Two frames of a folding saw stand hinge on this part.

- It passes through two parallel round tubes, 32 mm across with 1.5 mm walls, centre lines 53 mm apart. Over the paint the pair measures 85.2 mm.
- Plastic spacers fill the gap between the tubes, with 0.5 mm of play. Holes in tubes and spacers can be drilled to suit, up to 11 mm.
- Both tubes turn freely on it for the life of the stand, and it must never work loose or clamp them.
- Worst load: 1,165 N from one tube to the other, with the tubes held parallel.
- It is closed with a standard 1.6 mm washer and an M8 lock nut 9.2 mm high.
- Rain and sawdust, no regular greasing.
- 60,000 a year.

A nut that is tight and a hinge that is free need a shoulder. The shank is 10 mm across and 85.2 mm long, the full width over the paint, and the spacers' play lets the tubes sit closer than that, so the washer locks against its end and not against the tube. All four tube walls turn on plain steel. A stock M8 x 100 bolt has only 78 mm of plain shank and would put the last wall on thread.

Between the inner walls the load bends the shank by 1,165 N x 11.3 mm = 13 N m. That is 134 MPa at 10 mm; at 8 mm it would be 261 MPa.

The M8 tip is 14.8 mm long and passes 4 mm beyond washer and nut. A 2 mm groove, 6.2 mm across, lets the thread rollers run out before the shoulder. The head is a hexagon, 16 mm across flats and 5.3 mm high.

At 60,000 a year it is cold headed from 23MnB4 and the thread rolled, then zinc plated.

The part in CadQuery (millimetres):

```python
"""Long pivot bolt."""

from math import sqrt
import cadquery as cq

TUBE = 32
M8 = 8
BOLT_HEAD = 5.3
RELIEF = (6.2, 2)  # the groove between a rolled M8 thread and its shoulder
COAT = 0.1
LEG_Y = 260
TOP_Y = 207
LONG_GAP = LEG_Y - TOP_Y - TUBE
SHOULDER_D = 10
PIVOT_FLATS = 16
PIVOT_TIP = 14.8


def turned(corners):
    return cq.Workplane("XZ").polyline(corners).close().revolve(360, (0, 0, 0), (0, 1, 0))


def threaded_tip(shoulder, length):
    """The corners of an M8 tip that stands on a shoulder."""
    neck, start = RELIEF[0] / 2, shoulder + RELIEF[1]
    return [(neck, shoulder), (neck, start), (M8 / 2, start), (M8 / 2, shoulder + length), (0, shoulder + length)]


def shoulder_length(gap):
    return 2 * (TUBE + COAT) + gap


def hexagon_blank(flats, height):
    r, corner, edge = flats / 2 - 0.05, flats / sqrt(3) + 0.05, flats / 16
    return [(0, 0), (r, 0), (corner, edge), (corner, height - edge), (r, height), (0, height)]


def hexagon(flats, height):
    prism = cq.Workplane("XY").polygon(6, 2 * flats / sqrt(3)).extrude(height)
    return prism.intersect(turned(hexagon_blank(flats, height)))


gap = LONG_GAP

r, shoulder = SHOULDER_D / 2, shoulder_length(gap)
result = turned([(0, 0), (r, 0), (r, shoulder), *threaded_tip(shoulder, PIVOT_TIP)]).union(
    hexagon(PIVOT_FLATS, BOLT_HEAD).translate((0, 0, -BOLT_HEAD))
)
```
